A stepper motor turns a camera head through this worm.

- Wheel: bronze, 70 teeth, normal module 0.5, pressure angle 20°, helix 11.85° right-handed, pitch diameter 35.76 mm, tip diameter 36.76 mm.
- Axes cross at 90°, 22.75 mm apart. The motor makes 17.5 turns for one of the wheel.
- Motor shaft: 5 mm, 24 mm long from the mounting face. That face lies 21.6 mm from the wheel's axis, and a pilot stands 2 mm out of it. A 1.5 mm hole crosses the shaft 12.6 mm from the face.
- The worm goes in with the motor, through a 22 mm bore.
- Motor torque 0.26 N·m, up to 875 rpm, both directions; wheel torque 2.8 N·m at peak.
- Runs in grease, −20 to +60 °C.
- Needed: 300 a year.

Seventy teeth at 17.5:1 call for four starts. The centres leave 2 × 22.75 − 35.76 = 9.74 mm of pitch diameter, so the outside is 10.7 mm and passes the motor's bore easily.

Against bronze I want a hard, smooth flank: 16MnCr5, turned, threaded, case-hardened and lapped.

The wheel's tip circle cuts the worm's outside over 12 mm, so the thread is 12 mm long; more would never touch. Behind it runs an 8 mm neck, thinner than the 8.5 mm thread root, so the threading tool runs out freely. The neck ends 0.6 mm short of the pilot and gives the shaft about 21 mm of bore to hold.

The bore is 5.02 mm, which leaves a film for retaining compound. A 1.5 mm cross hole takes a spring pin as well. If the bond let go, the motor's torque would put 0.26 / 0.005 = 52 N on it at each side. The wheel also pushes the worm along the shaft with 2.8 / 0.01788 = 157 N, or 78 N a side. Together that is √(52² + 78²) = 94 N a side, and the pin shears at about 790 N.

The model, in build123d:

```python
"""Pan worm. Z is its axis and points away from the motor; z = 0 is abreast of the wheel's axis, and the motor's mounting face is at z = -21.6."""

from math import cos, pi, radians, tan
from build123d import *

X = Vector(1, 0, 0)
Z = Vector(0, 0, 1)
LEAD_IN = 0.3  # chamfer at the bore's mouth
WORM_PIN_D = 1.5
MODULE, TEETH, PRESSURE, BACKLASH, CENTRES = 0.5, 70, 20, 0.02, 22.75
DEDENDUM = 1.25 * MODULE


class GearPair:
    def __init__(self, starts, lead_angle):
        self.starts, self.lead_angle, self.ratio = starts, lead_angle, TEETH / starts
        self.pitch = pi * MODULE / cos(radians(lead_angle))
        self.lead = starts * self.pitch
        self.wheel_r = TEETH * self.pitch / (2 * pi)
        self.worm_r = CENTRES - self.wheel_r
        self.root_gap = round(self.pitch / 2 + BACKLASH - 2 * DEDENDUM * tan(radians(PRESSURE)), 2)


PAN_GEARS = GearPair(4, 11.85)
WORM_HALF, WORM_NOSE, WORM_NECK_D, WORM_END, WORM_BORE, WORM_PIN_Z = 6, 0.5, 8, -19, 5.02, -9  # bonded and pinned to the motor's shaft


def frame(u0, u1, v0, v1, r=0, grow=0):
    """A rectangle with round corners, grown on all sides."""
    r = r + grow if r else 0
    return [(u0 - grow, v0 - grow, r), (u1 + grow, v0 - grow, r), (u1 + grow, v1 + grow, r), (u0 - grow, v1 + grow, r)]


def outline(corners, *inner):
    """A sketch of one outline, less any inner ones."""
    with BuildSketch() as sketch:
        Polygon(*[c[:2] for c in corners], align=None)
        for u, v, *r in corners:
            if any(r):
                fillet(sketch.vertices().sort_by_distance((u, v))[0], r[0])
        for hole in inner:
            add(outline(hole), mode=Mode.SUBTRACT)
    return sketch.sketch


def turned(profile):
    """A solid of revolution about Z from (radius, z) points."""
    with BuildPart() as solid:
        revolve(Plane.XZ * outline(profile), Axis.Z)
    return solid.part


def bores(points, way, profile):
    """Cuts a round hole of (radius, depth) steps into the face at each point."""
    cutter = turned([(0, 0), *profile])
    with Locations(*[Plane(p, z_dir=way) for p in points]):
        add(cutter, mode=Mode.SUBTRACT)


def holes(points, way, d, depth, lead_in=0, point=False):
    mouth = [(d / 2 + lead_in, 0), (d / 2, lead_in)] if lead_in else [(d / 2, 0)]
    bores(points, way, [*mouth, (d / 2, depth), (0, depth + 0.3 * d * point)])


def worm_groove(gears):
    """One turn of the gap between two threads, starting on +X."""
    root, outer, narrow = gears.worm_r - DEDENDUM, gears.worm_r + DEDENDUM, gears.root_gap / 2
    wide = narrow + (outer - root) * tan(radians(PRESSURE))
    with BuildPart() as groove:
        with BuildLine() as path:
            Helix(gears.lead, gears.lead, gears.worm_r)
        sweep(Plane.XZ * outline([(root, -narrow), (outer, -wide), (outer, wide), (root, narrow)]), path.line, is_frenet=True)
    return groove.part


gears = PAN_GEARS

groove, turns = worm_groove(gears), int((WORM_HALF + gears.pitch / 2) / gears.lead) + 1
tip, neck = gears.worm_r + MODULE, WORM_NECK_D / 2
with BuildPart() as worm:
    add(turned([(0, WORM_HALF), (tip - WORM_NOSE, WORM_HALF), (tip, WORM_HALF - WORM_NOSE), (tip, -WORM_HALF), (0, -WORM_HALF)]), rotation=(0, 0, 45))
    for start in range(gears.starts):
        for k in range(-turns, turns):
            with Locations(Pos(0, 0, k * gears.lead) * Rot(0, 0, 360 * start / gears.starts)):
                add(groove, mode=Mode.SUBTRACT)
    add(turned(frame(0, neck, WORM_END, 0)))
    holes([(0, 0, WORM_END)], Z, WORM_BORE, WORM_HALF - WORM_END, LEAD_IN)
    holes([(neck, 0, WORM_PIN_Z)], -X, WORM_PIN_D, WORM_NECK_D)

result = worm.part
```
